A rider transfers onto a seat carried by a steel arm. With the seat down, the arm lies level and its front face is uppermost. Hands and shoes land on it just beyond the pivot. Reinforce the wall there.

The arm is a 60 × 30 mm tube with a 3 mm wall and 4.5 mm outside corner radii; the 60 mm face is the one to protect. Measured from the pivot's centre, a hub fills the first 10 mm and the exposed length runs from roughly 28 to 120 mm. Allow for 1,000 N on a small patch. Bending in the arm grows with distance from the pivot. The arm turns between cheeks 68.8 mm apart, so nothing may stand out sideways. 600 a year.

A second skin on the face is enough. I take a flat plate of S355, 3 mm thick like the tube's wall. Two equal layers share a local load, which about halves the bending stress in the wall. Being the same thickness and grade, they also weld evenly.

The plate is 100 mm long, from 24 to 124 mm, which covers the exposed length. At 44 mm wide it leaves 3.5 mm of the tube's 51 mm flat on each side. The fillet weld lies there and does not run onto the corner radii or towards the cheeks.

The two corners at the outer end have a 15 mm radius, because the arm's bending is greater there and a square weld corner would concentrate it. Those near the pivot have 4 mm. It is laser cut, without holes or bends, and coated together with the arm.

The part in FreeCAD (millimetres):

```python
"""Arm doubler."""

import FreeCAD as App
import Part
from FreeCAD import Vector

thickness = 3

plate = Part.makeBox(44, thickness, 100, Vector(-22, -thickness / 2, 24))

# the corner edges run through the thickness, so they are centred on y = 0
for z, radius in ((24, 4), (124, 15)):
    corners = [e for e in plate.Edges
               if abs(e.CenterOfMass.y) < 0.01 and abs(e.CenterOfMass.z - z) < 0.01]
    plate = plate.makeFillet(radius, corners)

result = plate
Part.show(result)
```
